The cover closes the top and sides of a 3000 V bench supply to IP20. x runs from the centreline, y forward from the rear panel's outside face, z up from the tray's underside.

- Tray: 195 mm wide; M3 nuts in its floor at x ±88.5, y 20 and 269, open downwards. It earths the cover.
- Feet: 12 mm across, 6 mm high, under the tray at x ±76.
- Rear panel: 194.5 mm wide, z 0.65 to 56.85. Cover its edges.
- Bezel: finish flush with its rim at y 294.5, 201 mm wide, z -2.5 to 60, corner radius 5 mm. Its lip runs 4.5 mm back from there, at x ±97.7 and up to z 57.2.

It slides on from the rear over the finished unit; people lift all 2.5 kg by it. At most 0.9 kg, 4 to 40 °C, wiped with water or 70% ethanol; 1,000 a year.

One sheet of 5052-H32 aluminium is laser cut, bent, tumbled and powder coated. In steel the same 0.258 dm³ would weigh 2.0 kg, far over the 0.9 kg allowed.

The bezel's rim reaches 2.5 mm below the tray, so 2.5 mm sheet ends flush there and leaves 0.3 mm of play over the lip. An inside bend radius of 2.5 mm gives the rim's 5 mm corner.

Two 17 mm returns run under the tray and pass the feet with 1.5 mm to spare. If 25 mm of one return's free edge carries the whole 25 N, the stress is 25 x 15.8 / (25 x 2.5² / 6) = 15 MPa; yield is about 190 MPa.

Four bends lie between the two rows of holes, so the holes are 4 mm for M3. A length of 300 mm leaves 25.5 mm beyond the hole centres at both ends, so the cover fits either way round.

Paint insulates, so earth passes only through the four screws. With powder under their heads too, the cover could stay unearthed, as an M3 shank need not touch a 4 mm hole. So a circle of 8 mm round each hole is masked on the outside before coating, and the 5.6 mm heads clamp bare metal. A screw can sit 0.5 mm off centre; its head then reaches 3.3 mm from the hole's centre, and the bare circle 4 mm. That bond needs a test.

The part in build123d (millimetres):

```python
"""Cover. Its rear edge lies on y = 0, 5.5 behind the rear panel's face, and its underside on z = 0, 2.5 below the tray's."""

from build123d import *

UP = (Align.CENTER, Align.CENTER, Align.MIN)
CASE_W, CASE_H, COVER_L, COVER_T = 201, 62.5, 300, 2.5
COVER_R = COVER_T  # inside radius of one thickness
RETURN, OVERHANG, EDGE_BREAK = 17, 5.5, 0.4
COVER_SCREWS = [(x, y) for x in (-88.5, 88.5) for y in (20, COVER_L - 2 * OVERHANG - 20)]  # the cover fits either way round
COVER_HOLE = 4  # masked 8 mm across on the outside before coating, so that the screw heads earth the cover


def about(at, offsets):
    return [(at[0] + x, at[1] + y) for x, y in offsets]


with BuildPart() as cover:
    with BuildSketch(Plane.XZ):
        with Locations((0, CASE_H / 2)):
            RectangleRounded(CASE_W, CASE_H, COVER_R + COVER_T)
            RectangleRounded(CASE_W - 2 * COVER_T, CASE_H - 2 * COVER_T, COVER_R, mode=Mode.SUBTRACT)
        Rectangle(CASE_W - 2 * RETURN, CASE_H, mode=Mode.SUBTRACT)
    extrude(amount=-COVER_L)
    lips = cover.faces().filter_by(Axis.X).sort_by(SortBy.AREA)[:2]
    fillet([edge for face in cover.faces().filter_by(Axis.Y) + lips for edge in face.edges()], EDGE_BREAK)
    with Locations(*about((0, OVERHANG), COVER_SCREWS)):
        Cylinder(COVER_HOLE / 2, COVER_T, align=UP, mode=Mode.SUBTRACT)

result = cover.part
```
